A driverless warehouse vehicle, built 300 times a year for indoor use, needs a chassis body that joins running gear and skin; from the floor under the drive axle's middle (y rearward), the deck's underside lies at z 262 mm, the side panels' inner faces at x ±297, and the end covers' at y ±497, backed by 20 mm long bumpers. Drive wheels of 160 × 50 mm at x ±240 come off sideways, casters at x ±200, y ±340 sweep a 69 mm radius through the floor, 16 mm pivot pins with 22 mm heads enter from outside at y 220, z 70, and guards reach in to x ±271 between y ±240, z 98 to 154, and their 2 mm flanges lie on the side panels' inner faces from z 80 to 172. Sensors look down through 180 × 72 mm at y ±305, two charging bars of 20 × 100 mm hang at x ±20, y 10, and 2.6 kN rests between supports at y −315 and y 220.

Floor, walls and ends can be one sheet: 3 mm S235, cut by laser and folded six times. Two folds raise the walls, two turn 25 mm ledges in under the deck, and two raise a nose at each end, at y ±475, which leaves the bumpers 2 mm of play.

The openings govern the walls. A window from z 72 to 190 takes the guard. An arch 170 mm long joins it from below, so the wheel passes with 5 mm each side, and a 46 mm notch admits the pivot pin and a reamer. The caster holes have a 74 mm radius.

What remains above the window is a strip 72 mm high with its ledge. If both strips carried 2.6 kN at mid-span alone, 350 Nm would give about 52 MPa, far below the 235 MPa yield. Slots in the floor locate the cross members and lugs for welding. Holes near a fold are drilled after folding.

CAD program (FreeCAD, mm):

```python
"""Tub."""

import math

import FreeCAD as App
import Part
from FreeCAD import Vector

SIDES = ENDS = (-1, 1)  # left (-x) and right (+x); front (-y) and rear (+y)
UP = (0, 0, 1)
LEFT = (-1, 0, 0)
RIGHT = (1, 0, 0)
FRONT = (0, -1, 0)
REAR = (0, 1, 0)
CLEAR = {3: 3.4, 4: 4.5, 5: 5.5, 6: 6.6, 8: 9}
SINK = {4: (5, 9), 5: (5.5, 11.2), 6: (6.6, 13.5)}  # hole and mouth for ISO 10642 heads
CLINCH = {4: (5.4, 7.9, 2), 5: (6.4, 8.7, 2), 6: (8.7, 11, 4)}  # hole, body and height of self-clinching nuts
HALF_W, HALF_L, CORNER_R = 300, 500, 55
DECK_Z = 265
SKIN = 3
LIGHT_Z = (75, 86)
WINDOW_Z = (41, 65)
LOCK_Y = -182
LOCK_Z = 232
SCREW_LOW_Z, SCREW_HIGH_Z = 42, 168
GUARD_Z = (100, 152)
GUARD_END = 240
SWITCH_Y = 216
SWITCH_BRACKET_Z = (180, 224)
BUMPER_X = 80
BUMPER_Z = 50
STRIP_SCREW_X = (17, 31)
TUB_T, FLOOR_Z, WALL_END, WALL_TOP = 3, 32, 386, 250
WALL_X = HALF_W - SKIN  # outer face
LEDGE_X, LEDGE_Y, UNDER_DECK = 272, 245, DECK_Z - SKIN
NOSE_X, NOSE_Y, NOSE_Z = 236, 475, 95
ARCH_X, ARCH_Y, SILL_Z, WALL_WINDOW_Y, WALL_WINDOW_TOP = 202, 85, 72, GUARD_END + 3, 190
WELL_Y = 90
WELL_FOOT_X = (220, 288)
CROSS_T = 4
CROSS_Y = 255
TAB_W = 20
TAB_PLAY = 0.2
TAB_RELIEF = 1
MEMBER_TAB_X = 120
LUG_TAB_Y = (125, 225)
LUG_T = 6
LUG_GAP = 0.4
DECK_POSTS = ((-95, -64), (95, -64), (0, 140))
WELD_SPIGOT = 16
BATTERY, BATTERY_Y, THIN = (350, 165, 180), -163, 2
TRAY_Z = 192
PIVOT_Y = 220
PIVOT_Z = 70
REAMER_ROOM = 46
ROCKER_X = 188
ROCKER_T = 32
ROCKER_IN, ROCKER_OUT = ROCKER_X - ROCKER_T / 2, ROCKER_X + ROCKER_T / 2
BUSH_LIP = 2
LUG_IN, LUG_OUT = ROCKER_IN - BUSH_LIP - LUG_GAP - LUG_T, ROCKER_OUT + BUSH_LIP + LUG_GAP
SPRING_Y = 110
ROD_SPIGOT = 10
CASTER_X = 200
CASTER_Y = 340
BOARD_T = 1.6
STANDOFF_L = 8
STANDOFF_D = 4.2
LIGHT_BOARD_X = (-158, 0, 158)
LIGHT_HOLES = 92
SCANNER_Y, SCANNER_PLATE_T = 415, 6
PANE_Y = 305
PANE_T = 8
CARRIER_Y = 10
CARRIER_T = 5
BAR = (20, 100, 12)
BAR_X = 20
FLANGE_T = 4


def pos(x, y, z):
    return App.Placement(Vector(x, y, z), App.Rotation())


def frame(origin, z_dir, x_dir=None):
    z = Vector(*z_dir)
    if x_dir is None:
        rotation = App.Rotation(Vector(0, 0, 1), z)
    else:
        x = Vector(*x_dir)
        rotation = App.Rotation(x, z.cross(x), z, "ZXY")
    return App.Placement(Vector(*origin), rotation)


XY = pos(0, 0, 0)
XZ = frame((0, 0, 0), FRONT, RIGHT)
YZ = frame((0, 0, 0), RIGHT, REAR)


def facing(way, points):
    """Screw places: the head looks along way."""
    return [frame(p, way) for p in points]


def within(parents, places):
    return [parent * place for parent in parents for place in places]


def lift(places, z):
    return [place * pos(0, 0, z) for place in places]


def behind(place, depth):
    return place * App.Placement(Vector(0, 0, 0), App.Rotation(Vector(1, 0, 0), 180)) * pos(0, 0, depth)


def far_side(screws, grip):
    """The places of the nuts for these screws."""
    return [behind(screw, grip) for screw in screws]


def grid(dx, dy, z=0):
    return [pos(x, y, z) for x in sorted({-dx / 2, dx / 2}) for y in sorted({-dy / 2, dy / 2})]


def drill(places, d, depth):
    """Holes along the screws at these places."""
    return [Part.makeCylinder(d / 2, depth, place.Base, place.Rotation.multVec(Vector(0, 0, -1))) for place in places]


def countersink(places, size, depth):
    hole, mouth = SINK[size]
    tools = []
    for place, shank in zip(places, drill(places, hole, depth)):
        down = place.Rotation.multVec(Vector(0, 0, -1))
        tools.append(shank.fuse(Part.makeCone(mouth / 2, hole / 2, (mouth - hole) / 2, place.Base, down)))
    return tools


def about(middle, length):
    return middle - length / 2, middle + length / 2


def prism(points, zs, plane=XY):
    """A polygon, extruded between two heights over the plane; a third number rounds that square corner, or relieves it if negative."""
    corners = [Vector(p[0], p[1], zs[0]) for p in points]
    bends = []
    for k, p in enumerate(points):
        corner = corners[k]
        if len(p) == 2:
            bends.append([corner])
            continue
        r = p[2]
        back = (corners[k - 1] - corner).normalize()
        ahead = (corners[(k + 1) % len(corners)] - corner).normalize()
        inward = (back + ahead).normalize()
        middle = corner + inward * (r * (math.sqrt(2) - 1) if r > 0 else r)
        bends.append([corner + back * abs(r), middle, corner + ahead * abs(r)])
    edges = []
    for k, bend_points in enumerate(bends):
        edges.append(Part.LineSegment(bends[k - 1][-1], bend_points[0]).toShape())
        if len(bend_points) == 3:
            edges.append(Part.Arc(*bend_points).toShape())
    solid = Part.Face(Part.Wire(edges)).extrude(Vector(0, 0, zs[1] - zs[0]))
    return solid.transformed(plane.toMatrix())


def window(xs, ys, r, zs, plane=XY):
    return prism([(xs[0], ys[0], r), (xs[1], ys[0], r), (xs[1], ys[1], r), (xs[0], ys[1], r)], zs, plane)


def tab_slots(places, t, depth):
    """Slots with relieved corners for the tabs of a sheet t thick. Each tab lies along x of its place, and points along -z."""
    return [window(about(0, TAB_W + TAB_PLAY), about(0, t + TAB_PLAY), -TAB_RELIEF, (-depth, 0), place) for place in places]


def folded(points, t, r, zs, plane):
    """Sheet with one face along the points, folded square to the left; the metal lies to the left."""
    points = [Vector(x, y, 0) for x, y in points]
    ways = [(b - a).normalize() for a, b in zip(points, points[1:])]
    lefts = [Vector(-w.y, w.x, 0) * t for w in ways]
    first, last = points[0] + lefts[0], points[-1] + lefts[-1]
    near, far = [(points[0].x, points[0].y)], [(first.x, first.y)]
    for k, p in enumerate(points[1:-1]):
        q = p + lefts[k] + lefts[k + 1]
        near.append((p.x, p.y, r + t))
        far.append((q.x, q.y, r))
    return prism([*near, (points[-1].x, points[-1].y), (last.x, last.y), *far[::-1]], zs, plane)


CORNERS = [(s, e) for e in ENDS for s in SIDES]
HALF_TURN = App.Placement(Vector(0, 0, 0), App.Rotation(Vector(0, 0, 1), 180))
AT_END = [HALF_TURN, pos(0, 0, 0)]  # pieces of both ends are drawn at the rear
AT_SIDE = [HALF_TURN, pos(0, 0, 0)]  # pieces of both sides are drawn on the right
SIDE_SCREW_AT = [(y, z) for y in (-322, 322) for z in (SCREW_LOW_Z, SCREW_HIGH_Z)] + [(y, SCREW_LOW_Z) for y in (-173, 173)]
SIDE_SCREWS = [frame((s * HALF_W, y, z), (s, 0, 0)) for s in SIDES for y, z in SIDE_SCREW_AT]
COVER_SCREWS = [frame((s * HALF_W, e * y, z), (s, 0, 0)) for s in SIDES for e in ENDS for y, z in ((377, SCREW_LOW_Z), (368, SCREW_HIGH_Z))]
LOCKS = [frame((s * HALF_W, LOCK_Y, LOCK_Z), (s, 0, 0)) for s in SIDES]
DECK_SIDE_SCREWS = facing(UP, [(s * 281, y, DECK_Z) for s in SIDES for y in (-50, 150)])
BUMPERS = within(AT_END, facing(REAR, [(s * BUMPER_X, NOSE_Y, BUMPER_Z) for s in SIDES]))
SWITCH_BRACKET_SCREWS = facing(RIGHT, [(WALL_X, s * 15 - SWITCH_Y, SWITCH_BRACKET_Z[1] - 12) for s in SIDES])
LUG_X = [s * (x + LUG_T / 2) for s in SIDES for x in (LUG_IN, LUG_OUT)]
LIGHT_CORNERS = [frame((s * (HALF_W - CORNER_R), e * (HALF_L - CORNER_R), sum(LIGHT_Z) / 2), (0, 0, s * e), (s, 0, 0)) for s, e in CORNERS]
STRIP_R = NOSE_Y + THIN - (HALF_L - CORNER_R)
STRIP_SCREWS = facing(REAR, [(-x, STRIP_R, 0) for x in STRIP_SCREW_X])
RODS = [pos(s * ROCKER_X, SPRING_Y, 0) for s in SIDES]
WELL_SCREWS = [pos(x, e * (WELL_Y + 12), FLOOR_Z + THIN) for e in ENDS for x in (WELL_FOOT_X[0] + 10, WELL_FOOT_X[1] - 26)]
PILLARS = [pos(s * 142, y, 0) for s in SIDES for y in (-43, 231)]
LIGHTS = [frame((x, NOSE_Y - TUB_T + STANDOFF_L, sum(LIGHT_Z) / 2), REAR, LEFT) for x in LIGHT_BOARD_X]
LIGHT_SCREWS = grid(LIGHT_HOLES, 0, BOARD_T)
LAMP = frame((0, -NOSE_Y, sum(WINDOW_Z) / 2 + 1), FRONT, RIGHT)
LAMP_SCREWS = grid(104, 0, FLANGE_T)
CONVERTER, SOUNDER, RESERVE = pos(-248, -190, FLOOR_Z), pos(240, -190, FLOOR_Z), pos(-242, 157, FLOOR_Z)
CONVERTER_SCREWS, SOUNDER_SCREWS, RESERVE_SCREWS = grid(36, 100, FLANGE_T), grid(0, 80, FLANGE_T), grid(0, 76, FLANGE_T)
STRAP = pos(0, BATTERY_Y, FLOOR_Z)
STRAP_SCREWS = grid(BATTERY[0] + 36, 26, THIN)
SCANNER_PLATE = pos(0, SCANNER_Y, FLOOR_Z)
SCANNER_PLATE_SCREWS = grid(124, 76, SCANNER_PLATE_T)
PANE = pos(0, PANE_Y, FLOOR_Z)
PANE_SCREWS = grid(204, 76, PANE_T)
CARRIER = pos(0, CARRIER_Y, FLOOR_Z)
CARRIER_SCREWS = grid(90, 100, CARRIER_T)
TRAY_SCREWS = facing(RIGHT, [(WALL_X, y, TRAY_Z + 20) for y in (-140, 140)])
FLOOR_SCREWS = [*within([CONVERTER], CONVERTER_SCREWS), *within([SOUNDER], SOUNDER_SCREWS), *within([RESERVE], RESERVE_SCREWS)]
TUB_NUTS = [*far_side([*SIDE_SCREWS, *COVER_SCREWS, *LOCKS], SKIN + TUB_T), *far_side([*within([LAMP], LAMP_SCREWS), *FLOOR_SCREWS], FLANGE_T + TUB_T),
            *far_side(within(AT_END, within([PANE], PANE_SCREWS)), PANE_T + TUB_T), *far_side(within([CARRIER], CARRIER_SCREWS), CARRIER_T + TUB_T), *far_side(BUMPERS, TUB_T),
            *far_side([*within(AT_SIDE, WELL_SCREWS), *within(LIGHT_CORNERS, STRIP_SCREWS)], THIN + TUB_T)]
LEDGE_NUTS = far_side(DECK_SIDE_SCREWS, SKIN + TUB_T)
FLOOR_NUTS = [*far_side(within([STRAP], STRAP_SCREWS), THIN + TUB_T), *far_side(within(AT_END, within([SCANNER_PLATE], SCANNER_PLATE_SCREWS)), SCANNER_PLATE_T + TUB_T)]

bottom, bend = FLOOR_Z - TUB_T, 2 * TUB_T
floor = (bottom, FLOOR_Z)
across = (-HALF_W, HALF_W)

walls = folded([(-LEDGE_X, UNDER_DECK), (-WALL_X, UNDER_DECK), (-WALL_X, bottom), (WALL_X, bottom), (WALL_X, UNDER_DECK), (LEDGE_X, UNDER_DECK)], TUB_T, TUB_T, (-WALL_END, WALL_END), XZ)
noses = folded([(-NOSE_Y, NOSE_Z), (-NOSE_Y, bottom), (NOSE_Y, bottom), (NOSE_Y, NOSE_Z)], TUB_T, TUB_T, (-NOSE_X, NOSE_X), YZ)
tapers = [prism([(WALL_X - bend, e * WALL_END), (NOSE_X, e * (NOSE_Y - bend)), (-NOSE_X, e * (NOSE_Y - bend)), (bend - WALL_X, e * WALL_END)], floor) for e in ENDS]
tub = walls.fuse([noses, *tapers]).removeSplitter()
tub = tub.cut([Part.makeBox(2 * HALF_W, HALF_L - LEDGE_Y, DECK_Z - WALL_TOP, Vector(-HALF_W, y, WALL_TOP)) for y in (-HALF_L, LEDGE_Y)])

# Windows for the guards, and one in the rear nose that shows the base of the rear laser scanner
tub = tub.cut(window((-WALL_WINDOW_Y, WALL_WINDOW_Y), (SILL_Z, WALL_WINDOW_TOP), 12, across, YZ))
tub = tub.cut(window((-30, 30), (47, 68), 4, (-HALF_L, 0), XZ))
# Arches through which the wheels come off
tub = tub.cut([window((s * ARCH_X, s * (HALF_W + 20)), (-ARCH_Y, ARCH_Y), 10, (bottom, SILL_Z)) for s in SIDES])
# Notches through which the lugs are reamed and the pivot pins go in
tub = tub.cut(window(about(PIVOT_Y, REAMER_ROOM), (PIVOT_Z - REAMER_ROOM / 2, GUARD_Z[0]), 10, across, YZ))
# Openings for casters, floor sensors and charging bars
openings = [Part.makeCylinder(74, TUB_T, Vector(s * CASTER_X, e * CASTER_Y, bottom)) for s, e in CORNERS]
openings += [window(about(0, 180), about(e * PANE_Y, 72), 8, floor) for e in ENDS]
openings.append(window(about(0, 2 * BAR_X + BAR[0] + 12), about(CARRIER_Y, BAR[1] + 12), 6, floor))
tub = tub.cut(openings)

tub = tub.cut([
    *tab_slots(within(AT_END, [pos(s * MEMBER_TAB_X, CROSS_Y - CROSS_T / 2, FLOOR_Z) for s in SIDES]), CROSS_T, TUB_T),
    *tab_slots([frame((x, y, FLOOR_Z), UP, REAR) for x in LUG_X for y in LUG_TAB_Y], LUG_T, TUB_T),
])
tub = tub.cut([
    *drill([*TUB_NUTS, *LEDGE_NUTS], CLINCH[4][0], TUB_T),
    *drill(FLOOR_NUTS, CLINCH[5][0], TUB_T),
    *countersink(within(AT_SIDE, [*TRAY_SCREWS, *SWITCH_BRACKET_SCREWS]), 4, TUB_T),
    *drill(lift(PILLARS, FLOOR_Z), CLEAR[5], TUB_T),
    *drill([pos(x, y, FLOOR_Z) for x, y in DECK_POSTS], WELD_SPIGOT, TUB_T),
    *drill(lift(RODS, FLOOR_Z), ROD_SPIGOT, TUB_T),
    *drill(within(AT_END, within(LIGHTS, LIGHT_SCREWS)), STANDOFF_D, STANDOFF_L + BOARD_T),
])

result = tub.removeSplitter()
Part.show(result)
```
